I need the flange that carries a small fibre-optic stem through a chamber wall. It bolts to a CF40 port (ISO 3669), and the port fixes the outline at 70 mm across and 12.7 mm thick.

Take the sealing face as datum. The port has six M6 or 1/4-28 bolts on 58.7 mm and a knife edge on 41.9 mm, 0.65 mm under its own face; ours must mirror that edge. The copper gasket is 48.15 mm outside and 2 mm thick, and the two flange faces end up touching. The stem's round boss is 9.47 mm across and runs along the axis from 0.5 to 12.7 mm behind the face. It is laser welded without filler, from the vacuum side. A 7.9 mm nut on the stem has to pass through first.

Air presses with 138 N, and a cable may pull the stem with 100 N. It sees ultra-high vacuum and 250 °C bakes. Users spray helium at the rim to test the gasket. We build 300 a year.

The knife edge has to cut copper, stay clean in vacuum and share an axis with the recess that centres the gasket. I use bare 304 and turn recess, edge and bore in one chucking.

The recess is 48.3 mm, 0.15 mm over the gasket. The edge lies 0.65 mm down, so it bites 0.35 mm into the gasket's half thickness. Its 20° flank ends in a 0.9 mm land about 0.5 mm clear of the copper.

Inside the edge the floor is 1.2 mm deep, so the boss stands 0.7 mm proud and gives the weld a corner. The 9.5 mm bore leaves 0.03 mm of play for welding without filler and passes the nut. Its vacuum rim stays sharp for the seam.

Six 6.7 mm holes take either bolt. Two milled grooves, 2 mm wide and 0.8 mm deep, run between bolts from rim to recess for the helium and never reach the sealing edge.

The part in build123d (millimetres):

```python
"""Flange. Air face on z = 0, sealing face up."""

from math import radians, tan
from build123d import *

FLANGE_D, FLANGE_T, RIM_CHAMFER = 69.9, 12.7, 0.4
RIM_GROOVE_W, RIM_GROOVE_DEPTH = 0.8, 0.25
BOLTS, BOLT_CIRCLE, BOLT_HOLE, FIRST_BOLT = 6, 58.7, 6.7, 30
RECESS_D, RECESS_DEPTH = 48.3, 1.2
KNIFE_D, KNIFE_DEPTH, KNIFE_ANGLE = 41.9, 0.65, 20  # the standard's, so that it faces the port's knife edge
KNIFE_ROOT_W = 0.9  # land that the tool leaves between flank and recess wall, clear of the gasket
LEAK_GROOVE_W, LEAK_GROOVE_DEPTH = 2, 0.8  # two helium grooves from rim to recess
FLANGE_BORE = 9.5
EDGE = 0.15  # edge break
KNIFE_Z = FLANGE_T - KNIFE_DEPTH
KNIFE_ROOT_D = RECESS_D - 2 * KNIFE_ROOT_W
KNIFE_ROOT_Z = KNIFE_Z - (KNIFE_ROOT_D - KNIFE_D) / 2 * tan(radians(KNIFE_ANGLE))
FLOOR_Z = FLANGE_T - RECESS_DEPTH
UP = (Align.CENTER, Align.CENTER, Align.MIN)


def half_section(*corners):
    """Sketch to revolve about z: (diameter, z) corners, closed along the axis."""
    points = [(0, corners[0][1]), *[(d / 2, z) for d, z in corners], (0, corners[-1][1])]
    with BuildSketch(Plane.XZ) as section:
        Polygon(*dict.fromkeys(points), align=None)
    return section.sketch


def rims(piece, d):
    """The circular edges of one diameter, from low to high."""
    return piece.edges().filter_by(GeomType.CIRCLE).filter_by(lambda e: abs(2 * e.radius - d) < 1e-3).sort_by(Axis.Z)


middle = FLANGE_T / 2
with BuildPart() as flange:
    Cylinder(FLANGE_D / 2, FLANGE_T, align=UP)
    chamfer(rims(flange, FLANGE_D), RIM_CHAMFER)
    with BuildSketch(Plane.XZ):  # V groove round the rim
        Polygon((FLANGE_D / 2, middle - RIM_GROOVE_W / 2), (FLANGE_D / 2, middle + RIM_GROOVE_W / 2),
                (FLANGE_D / 2 - RIM_GROOVE_DEPTH, middle), align=None)
    revolve(axis=Axis.Z, mode=Mode.SUBTRACT)
    revolve(half_section((KNIFE_D, FLOOR_Z), (KNIFE_D, KNIFE_Z), (KNIFE_ROOT_D, KNIFE_ROOT_Z),
                         (RECESS_D, KNIFE_ROOT_Z), (RECESS_D, FLANGE_T)), Axis.Z, mode=Mode.SUBTRACT)
    Hole(FLANGE_BORE / 2)
    chamfer(rims(flange, FLANGE_BORE)[0], EDGE)  # the vacuum edge stays sharp for the weld
    with PolarLocations(BOLT_CIRCLE / 2, BOLTS, FIRST_BOLT):
        Hole(BOLT_HOLE / 2)
    chamfer(rims(flange, BOLT_HOLE), EDGE)
    with BuildSketch(Plane.XY.offset(FLANGE_T)):  # leak-test grooves, outside the gasket only
        Rectangle(FLANGE_D, LEAK_GROOVE_W)
        Circle(RECESS_D / 2, mode=Mode.SUBTRACT)
    extrude(amount=-LEAK_GROOVE_DEPTH, mode=Mode.SUBTRACT)

result = flange.part
```
